- At the end of each drone arm a motor platform is clamped to the tube. This is the clamp's lower half; it also braces the platform from below.
- Datum: motor axis at the height of the tube's axis; x outward along the arm, z up, mm.
- Tube: 25 mm outside diameter, coming from -x and ending at x = -29.
- Upper half: its parting face lies at z = 0.4, from x = -69 to -24. Six M3 × 16 screws come down through it at x = -63.5, -47 and -30.5, y = ±15.5, with their heads on z = 7.5.
- Platform: underside at z = -1.5. Two M3 × 10 screws come down through it at x = 25.5, y = ±5.5, with their heads on z = 4.
- Motor thrust: 18.4 N up at x = 0. Cooling air must reach the platform's underside.
- Outdoors, and set down in grass.
- Need: 720 pieces yearly.

Two jobs meet here: gripping a thin tube evenly, and tying down a platform that carries the motor's axis 24 mm beyond the clamp.

I mill it from 6061 aluminium, which holds M3 threads. The tube's seat is bored in the whole block first, then underside and top are milled.

- Clamp: the top stops at z = -0.4, so 0.8 mm stays open to the upper half and the screws pinch the tube. Under the tube the wall is 1.5 mm. The threads stand in side bosses and are 10 mm deep.
- Stop: the 12.5 mm radius seat ends at x = -29. Beyond it the opening narrows to 9 mm radius, which leaves a ledge for the tube's end.
- Brace: a strip 1.5 mm thick runs out under the platform to two 5 mm posts, tapped M3. Thrust bends the platform upward, and the strip works in tension. A long slot in it lets air through. The strip doesn't keep stalks off the platform's underside: it is at most 20 mm wide under a platform 40 mm across, and a stalk passes beside it or through the 9 mm slot. It hangs about 370 mm above the ground, so the drone must be set down only in grass well shorter than that.

CAD program (build123d, mm):

```python
"""Mount cap. Lower half of the clamp. Its guard runs out under the platform and is screwed to it as a tie."""

from build123d import *

UP = (Align.CENTER, Align.CENTER, Align.MIN)
BOTH = (1, -1)
M3 = 3
M3_CORE = 2.5
TUBE_D = 25
LEAD_IN = 0.4
GAP = 30
MOUNT_IN = -69
MOUNT_OUT = -24
MOUNT_STOP = -29
MOUNT_R = 14
MOUNT_GAP = 0.4
PINCH_X, PINCH_Y, PINCH_BOSS, PINCH_PANEL, PINCH_DEEP = (-63.5, -47, -30.5), 15.5, 3, 15, 10
PLATFORM_LOW = -1.5
GUARD_Z, GUARD_T, GUARD_W, GUARD_POST_D, GUARD_POST_X, GUARD_POST_Y = -10.5, 1.5, 20, 5, 25.5, 5.5


def hollow_corners(sketch):
    """The corners of an outline that a cutter leaves round."""
    face, found = sketch.faces()[0], []
    for corner in sketch.vertices():
        ways = [edge.tangent_at(end) * (1 - 2 * end) for edge in face.edges() for end in (0, 1) if (edge.position_at(end) - Vector(corner)).length < 1e-4]
        if (between := ways[0] + ways[1]).length > 0.3 and not face.is_inside(Vector(corner) + between.normalized() * 0.05):
            found.append(corner)
    return found


def turned_part(profile):
    """A solid of revolution about z from its (radius, z) outline."""
    with BuildPart() as part:
        with BuildSketch(Plane.XZ):
            Polygon(*profile, align=None)
        revolve(axis=Axis.Z)
    return part.part


PINCH_SCREWS = [(x, s * PINCH_Y) for x in PINCH_X for s in BOTH]
GUARD_POSTS = [(GUARD_POST_X, s * GUARD_POST_Y) for s in BOTH]


def mount_plan():
    """The clamp from above: a rib for each outer pinch screw, and a panel for the middle one."""
    with BuildSketch() as plan:
        with Locations(((MOUNT_IN + MOUNT_OUT) / 2, 0)):
            Rectangle(MOUNT_OUT - MOUNT_IN, 2 * MOUNT_R)
        for x, width in zip(PINCH_X, (2 * PINCH_BOSS + 1, PINCH_PANEL, 2 * PINCH_BOSS + 1)):
            with Locations((x, 0)):
                RectangleRounded(width, 2 * (PINCH_Y + PINCH_BOSS), PINCH_BOSS - 0.5)
        fillet(hollow_corners(plan.sketch_local), 1.6)
    return plan.sketch


MOUNT_BORE = [(0, MOUNT_IN), (TUBE_D / 2 + LEAD_IN, MOUNT_IN), (TUBE_D / 2, MOUNT_IN + LEAD_IN), (TUBE_D / 2, MOUNT_STOP), (0, MOUNT_STOP)]

with BuildPart() as cap:
    extrude(Pos(0, 0, -MOUNT_R) * mount_plan(), amount=MOUNT_R - MOUNT_GAP)
    with BuildSketch(Plane.XY.offset(GUARD_Z)):
        Polygon((MOUNT_OUT, -GUARD_W / 2), (GUARD_POST_X, -GUARD_POST_Y - GUARD_POST_D / 2), (GUARD_POST_X, GUARD_POST_Y + GUARD_POST_D / 2), (MOUNT_OUT, GUARD_W / 2), align=None)
        with Locations((GUARD_POST_X, 0)):
            SlotCenterToCenter(2 * GUARD_POST_Y, GUARD_POST_D + 1, rotation=90)
        SlotCenterToCenter(26, 9, mode=Mode.SUBTRACT)
    extrude(amount=GUARD_T)
    with Locations(*[(*p, GUARD_Z) for p in GUARD_POSTS]):
        Cylinder(GUARD_POST_D / 2, PLATFORM_LOW - GUARD_Z, align=UP)
        Hole(M3 / 2, GAP)
    add(turned_part(MOUNT_BORE).rotate(Axis.Y, 90), mode=Mode.SUBTRACT)
    with Locations(Plane.YZ.offset(MOUNT_STOP)):
        Cylinder(-GUARD_Z - GUARD_T, MOUNT_OUT - MOUNT_STOP, align=UP, mode=Mode.SUBTRACT)
    with Locations(*[(*p, -MOUNT_GAP) for p in PINCH_SCREWS]):
        CounterBoreHole(M3_CORE / 2, M3 / 2, PINCH_DEEP)

result = cap.part
```
